- Carries one front motor of a quadcopter. The same piece must serve on the left and the right: 2,000 a year.
- Datum: the frame's centre line, y toward the tail, in mm. Motor axis at (170.5, -90).
- The root is clamped between two flat plates. Their edge crosses the arm 134 mm from the motor.
- M3 clamp screws at (21.5, -65), (35, -43) and (0, -49). The last is shared with the opposite arm, which meets this one at x = 0.
- Motor: four M3 screws on any circle from 16 to 19 mm, with a shaft clip under its middle. Its can is about 38 mm across and exposed to knocks from outside.
- Full thrust: 40 N upward. The motor may rise 4 mm at most.
- A foam landing pad 14 mm wide is stuck underneath, centred 32 mm inboard of the motor.

At 134 mm the clamp edge sees 40 x 0.134 = 5.4 N m. The arm is a flat bar 7 mm thick, about 26 mm wide at the clamp and 15 mm near the motor, which keeps the stress under about 30 MPa. Both faces are plain, so the piece turns over to fit the other side.

It is routed from phenolic laminate with the fibres along the arm. That is strong enough but too soft: the motor rises about 8.5 mm against the 4 mm allowed. In carbon epoxy of 50 GPa the rise is about 1.2 mm, so arms for flight need that sheet.

Four slots 3.2 mm wide take every motor circle from 16 to 19 mm, round an 8 mm hole for the shaft clip. A pointed guard reaches 32 mm outward from the motor axis, 13 mm past the can. The root ends in a half notch round the shared screw.

CAD program (FreeCAD, mm):

```python
"""Front arm."""

import math

import FreeCAD as App
import Part
from FreeCAD import Vector

ARM_T = 7
M3_CLEAR = 3.2
FRONT_POST = (21.5, -65)
FRONT_NUT = (35, -43)
FRONT_KEY = (0, -49)  # the screw that both front roots share
MOTOR_X = 170.5
FRONT_MOTOR_Y = -90
FRONT_MOTOR = App.Placement(Vector(MOTOR_X, FRONT_MOTOR_Y, 0), App.Rotation(Vector(0, 0, 1), -16))
MOTOR_BORE = 8
MOTOR_CIRCLES = (16, 19)  # motor standard, four M3 on a 16 to 19 mm circle
PAD_SHOULDER = [(-15.5, 7.5, 12), (-10, 11.5, 4), (-5, 13, 1), (-2, 10.5, 2.5), (2, 10.5, 2.5), (4.5, 13, 1)]
PAD_GUARD = [(12.5, 11.5, 2), (15, 5, 1.5), (32, 2, 0.5), (27, -7, 1.5)]
PAD_OUTLINE = PAD_SHOULDER + PAD_GUARD + [(x, -y, r) for x, y, r in reversed(PAD_SHOULDER)]
PAD_WINDOW = [(14, -0.5, 1.5), (24.5, -1, 1.5), (22, -4.5, 1.5), (11.5, -7, 1.5)]
ROOT_X = 0.05  # half the play between two butted roots
FRONT_ROOT = [(17, -71, 4), (ROOT_X, -58, 1), (ROOT_X, -40, 1), (18, -35, 6), (24, -29.5, 2)]
FRONT_TRAILING_EDGE = [(51, -43.5, 1), (52, -45.5, 1.5), (79, -56.5, 250)]
FRONT_LEADING_EDGE = [(92, -76, 500), (39, -66, 1.5), (32, -70, 3)]


def rounded(corners):
    """The face inside corners (x, y, radius)."""
    points = [Vector(x, y, 0) for x, y, r in corners]
    arcs = []
    for i, point in enumerate(points):
        radius = corners[i][2]
        back = (points[i - 1] - point).normalize()
        ahead = (points[(i + 1) % len(points)] - point).normalize()
        half = back.getAngle(ahead) / 2
        reach = radius / math.tan(half)
        middle = (back + ahead).normalize() * (radius / math.sin(half) - radius)
        arcs.append((point + back * reach, point + middle, point + ahead * reach))
    edges = []
    for i, (start, middle, end) in enumerate(arcs):
        edges.append(Part.LineSegment(arcs[i - 1][2], start).toShape())
        edges.append(Part.Arc(start, middle, end).toShape())
    return Part.Face(Part.Wire(edges))


def seen_from(motor, places):
    """Places or corners on the frame, measured from a motor along its pad."""
    inverse = motor.inverse()
    seen = []
    for x, y, *radius in places:
        p = inverse.multVec(Vector(x, y, 0))
        seen.append((p.x, p.y, *radius))
    return seen


def slot(start, end, width):
    """The face of a slot along x, between the centres of its ends."""
    r = width / 2
    return Part.Face(Part.Wire([
        Part.LineSegment(Vector(start, -r, 0), Vector(end, -r, 0)).toShape(),
        Part.Arc(Vector(end, -r, 0), Vector(end + r, 0, 0), Vector(end, r, 0)).toShape(),
        Part.LineSegment(Vector(end, r, 0), Vector(start, r, 0)).toShape(),
        Part.Arc(Vector(start, r, 0), Vector(start - r, 0, 0), Vector(start, -r, 0)).toShape(),
    ]))


def arm(motor, root, pad, window, screws):
    """An arm of the right side, about its motor, with the fibres along x. Turned over, it serves on the left."""
    inner, outer = MOTOR_CIRCLES
    up = Vector(0, 0, ARM_T)
    part = rounded(seen_from(motor, root) + pad).extrude(up)
    cuts = [rounded(window).extrude(up)]
    motor_slot = slot(inner / 2, outer / 2, M3_CLEAR).extrude(up)
    for angle in (45, 135, 225, 315):
        cuts.append(motor_slot.rotated(Vector(0, 0, 0), Vector(0, 0, 1), angle))
    cuts.append(Part.makeCylinder(MOTOR_BORE / 2, ARM_T))
    for x, y in seen_from(motor, screws):
        cuts.append(Part.makeCylinder(M3_CLEAR / 2, ARM_T, Vector(x, y, 0)))
    return part.cut(cuts)


root = FRONT_LEADING_EDGE + FRONT_ROOT + FRONT_TRAILING_EDGE

result = arm(FRONT_MOTOR, root, PAD_OUTLINE, PAD_WINDOW, [FRONT_KEY, FRONT_POST, FRONT_NUT])
Part.show(result)
```
